In this engine's speed governor, two flyweights spin about a fixed upright pin and lift a sleeve, which tilts a steel finger. Please design the sleeve.

Heights start at the flyweights' toes when the governor is at rest. The toes push upward between 5 and 9 mm from the axis. The pin is 5 mm across and ends at 12.5 mm. The finger is a round bar 5.9 mm thick that crosses the axis, with its underside at 18.55 mm; it tilts up to 14 degrees as the sleeve rises 3.4 mm.

The sleeve turns with the flyweights at about 2,800 rpm while the finger stands still. The force is up to about 13 N. Around the toes there is room to 8.3 mm radius. Oil splashes over everything. 200,000 a year.

It has to slide on steel, spin against steel and weigh little, with oil present and only 13 N to carry. Moulded PA6-GF30 does this without machining.

A flange 15.6 mm across and 1.6 mm thick rests on the toes and stays 0.5 mm inside the free radius. Above it a slim body rises to the finger at 18.55 mm.

The bore is blind and tapers from 5.5 to 5.2 mm, so the core draws out and the pin still guides the sleeve. At full lift 9 mm of pin remain inside.

The top is a cone ending in a flat only 1.6 mm across. Rubbing there is slow: 0.8 mm radius at 2,800 rpm gives 0.23 m/s. The cone falls away at 26 degrees, more than the finger's 14, so contact stays near the axis.

CAD program (CadQuery, mm):

```python
"""Governor sleeve."""

import cadquery as cq

SLEEVE_LENGTH = 18.55

# A profile of (radius, z) revolved about the Z axis.
profile = [
    (2.75, 0),
    (7.8, 0),
    (7.8, 1.6),
    (4.7, 1.6),
    (4.5, SLEEVE_LENGTH - 1.8),
    (0.8, SLEEVE_LENGTH),
    (0, SLEEVE_LENGTH),
    (0, SLEEVE_LENGTH - 2.2),
    (2.6, SLEEVE_LENGTH - 2.2),
]

result = cq.Workplane("XZ").polyline(profile).close().revolve(360, (0, 0, 0), (0, 1, 0))
```
